- Rotor shaft and output of a 2,000 rpm servomotor.
- Datum: the output shoulder, forward positive.
- Output: 24 k6 x 50 mm, key 8 x 7 x 40, M8 centre thread. 16 N m peak, 650 N sideways at +25 mm, 125 N thrust either way.
- Shaft seal for 30 mm, from -2 to -9 mm.
- Front bearing 30 x 62 x 16, from -12 to -28 mm, held endwise on the shaft.
- Rotor core from -46 to -106 mm: bore 32 mm, with an inward tab 4.8 mm wide that reaches radius 14.3 mm. A 3 mm plate closes each end. All go on from the rear.
- Rear bearing 20 x 47 x 14, from -125 to -139 mm.
- Encoder at the tail, -146 mm: 1:10 taper, 9.25 mm at its mouth, drawn in by an M4 screw.
- 10,000 a year.

Diameters step down both ways from a 36 mm collar between -28 and -43 mm. The front bearing goes on from one end and the core from the other, each against its own face of the collar. A groove of 28.6 mm for a circlip holds the bearing from the front.

C45 turns well and hardens at the seal's track. Stress doesn't decide: at the 23.4 mm relief beside the shoulder, 650 N x 25 mm gives 13 MPa.

Bearing seats, core seat and shaft end are ground. Reliefs 2 mm wide and 0.3 mm deep let the wheel run out before each shoulder. The core seat is 32.04 mm for a press fit. A groove 5 mm wide, open to the rear, takes the core's tabs, which line up the sheets.

The encoder's taper is bored into the tail behind a 60° centre. That centre supports the shaft during machining and later leads the encoder in.

The model, in FreeCAD:

```python
"""Shaft."""

import math

import FreeCAD as App
import Part
from FreeCAD import Vector

LEAD_IN = 0.5
TAP_DRILL = {2.5: 2.05, 3: 2.5, 4: 3.3, 5: 4.2, 8: 6.8}
FLANGE_T = 14
SEAL_D = 30
FRONT_BEARING, FRONT_BEARING_Z = (30, 62, 16), -12  # 6206 C3, the fixed one
SHAFT_CLIP_GROOVE = 28.6
SHAFT_CLIP_SLOT = 1.6
COLLAR_Z = FRONT_BEARING_Z - FRONT_BEARING[2]
HOUSING_LENGTH = 113
SHIELD_Z = -FLANGE_T - HOUSING_LENGTH
REAR_BEARING = (20, 47, 14)  # 6204 C3, the floating one
REAR_BEARING_FACE = 2
SHEET = 0.5
SHEETS = 120
STACK = SHEET * SHEETS
STACK_Z = -46  # its front end
STACK_REAR_Z = STACK_Z - STACK
CORE_BORE = 32
CORE_PRESS = 0.04
CORE_WAY_W = 5
CORE_WAY_R = 14
PLATE_T = 3
SHAFT_END_D, SHAFT_END = 24, 50  # DIN 748, k6
KEY_W, KEY_H, KEY_LENGTH, KEYWAY = 8, 7, 40, 4
KEYWAY_W = KEY_W - 0.03  # P9
CENTRE_THREAD, CENTRE_DRILLED, CENTRE_CONE = 19, 25, 12.2  # DIN 332 DS M8
K6 = 0.01  # oversize of the shaft end and the bearing seats
COLLAR_D, SHOULDER_D, TAIL_D, TAIL_Z = 36, 26, 19, -146
RELIEF_W, RELIEF_DEPTH = 2, 0.3
TAPER_D, TAPER_DEPTH, TAPER, TAIL_THREAD, TAIL_DRILLED = 9.25, 12, 0.1, 22, 25  # 1:10 seat for the encoder, and its M4 thread
TAIL_CONE = 11.5  # a 60 degree centre at its mouth takes the tailstock and leads the encoder in
REAR_BEARING_Z = SHIELD_Z + REAR_BEARING_FACE


def tan(degrees):
    return math.tan(math.radians(degrees))


def turned(rows):
    """The solid that a half section of corners (r, z) gives about z."""
    points = [Vector(r, 0, z) for r, z in rows]
    face = Part.Face(Part.makePolygon(points + points[:1]))
    return face.revolve(Vector(0, 0, 0), Vector(0, 0, 1), 360)


def tapped(d, thread, drilled):
    """A blind tapped hole, down from z = 0."""
    return turned([(0, 0), (d / 2, 0), (d / 2, -thread), (TAP_DRILL[d] / 2, -thread), (TAP_DRILL[d] / 2, -drilled), (0, -drilled - TAP_DRILL[d] / 2 * tan(20))])


def slot(x, low, high, width, depth):
    """A round-ended slot along z, outwards from x, with its end arcs centred at low and high."""
    r = width / 2
    a, b = Vector(x, r, low), Vector(x, r, high)
    c, d = Vector(x, -r, high), Vector(x, -r, low)
    edges = [
        Part.LineSegment(a, b).toShape(),
        Part.Arc(b, Vector(x, 0, high + r), c).toShape(),
        Part.LineSegment(c, d).toShape(),
        Part.Arc(d, Vector(x, 0, low - r), a).toShape(),
    ]
    return Part.Face(Part.Wire(edges)).extrude(Vector(depth, 0, 0))


def seat_section(d, free_end, shoulder):
    """(r, z) along a ground seat, from its free end to the relief at its shoulder."""
    way, r = math.copysign(1, shoulder - free_end), d / 2
    return [(r, free_end), (r, shoulder - way * RELIEF_W), (r - RELIEF_DEPTH, shoulder - way * RELIEF_W), (r - RELIEF_DEPTH, shoulder)]


CORE_SHOULDER_Z, CORE_END_Z = STACK_Z + PLATE_T, STACK_REAR_Z - PLATE_T - 2
JOURNAL_END_Z = REAR_BEARING_Z - REAR_BEARING[2]
SEATS = {  # diameter, free end and shoulder of each ground seat
    "end": (SHAFT_END_D + K6, SHAFT_END - 1, 0),
    "front": (FRONT_BEARING[0] + K6, -2.9, COLLAR_Z),
    "core": (CORE_BORE + CORE_PRESS, CORE_END_Z + 1.5, CORE_SHOULDER_Z),
    "rear": (REAR_BEARING[0] + K6, JOURNAL_END_Z, REAR_BEARING_Z),
}
TAIL_CENTRE = (TAIL_CONE - TAPER_D) / (2 * tan(30) - TAPER)  # how deep the centre meets the taper
TAPER_BORE = [(TAIL_CONE / 2, TAIL_Z), ((TAPER_D - TAPER * TAIL_CENTRE) / 2, TAIL_Z + TAIL_CENTRE), ((TAPER_D - TAPER * TAPER_DEPTH) / 2, TAIL_Z + TAPER_DEPTH)]

front = [(SHAFT_END_D / 2 - 1, SHAFT_END), *seat_section(*SEATS["end"]), (SEAL_D / 2 - 1.35, 0), *seat_section(*SEATS["front"]), (COLLAR_D / 2 - 0.3, COLLAR_Z), (COLLAR_D / 2, COLLAR_Z - 0.3)]
rear = [(TAIL_D / 2 - LEAD_IN, TAIL_Z), (TAIL_D / 2, TAIL_Z + LEAD_IN), (TAIL_D / 2, JOURNAL_END_Z - 1.5), *seat_section(*SEATS["rear"]), (SHOULDER_D / 2 - 0.3, REAR_BEARING_Z), (SHOULDER_D / 2, REAR_BEARING_Z + 0.3),
        (SHOULDER_D / 2, CORE_END_Z), (CORE_BORE / 2 - 0.4, CORE_END_Z), *seat_section(*SEATS["core"]), (COLLAR_D / 2 - 0.3, CORE_SHOULDER_Z), (COLLAR_D / 2, CORE_SHOULDER_Z + 0.3)]

shaft = turned([(0, SHAFT_END), *front, *rear[::-1], *TAPER_BORE, (0, TAIL_Z + TAPER_DEPTH)])
shaft = shaft.cut(turned([(SHAFT_CLIP_GROOVE / 2, FRONT_BEARING_Z), (20, FRONT_BEARING_Z), (20, FRONT_BEARING_Z + SHAFT_CLIP_SLOT), (SHAFT_CLIP_GROOVE / 2, FRONT_BEARING_Z + SHAFT_CLIP_SLOT)]))

shaft = shaft.cut(tapped(8, CENTRE_THREAD, CENTRE_DRILLED).translated(Vector(0, 0, SHAFT_END)))
cone_depth = CENTRE_CONE / 2 / tan(30)
shaft = shaft.cut(Part.makeCone(0, CENTRE_CONE / 2, cone_depth, Vector(0, 0, SHAFT_END - cone_depth)))

tail_hole = tapped(4, TAIL_THREAD, TAIL_DRILLED).rotated(Vector(0, 0, 0), Vector(1, 0, 0), 180)
shaft = shaft.cut(tail_hole.translated(Vector(0, 0, TAIL_Z)))

arc_offset = (KEY_LENGTH - KEYWAY_W) / 2
shaft = shaft.cut(slot(SHAFT_END_D / 2 - KEYWAY, SHAFT_END / 2 - arc_offset, SHAFT_END / 2 + arc_offset, KEYWAY_W, KEY_H))
# the core's keyway runs out over the smaller shoulder behind it
shaft = shaft.cut(slot(CORE_WAY_R, CORE_END_Z - CORE_WAY_W, STACK_Z, CORE_WAY_W, KEYWAY))

result = shaft.removeSplitter()
Part.show(result)
```
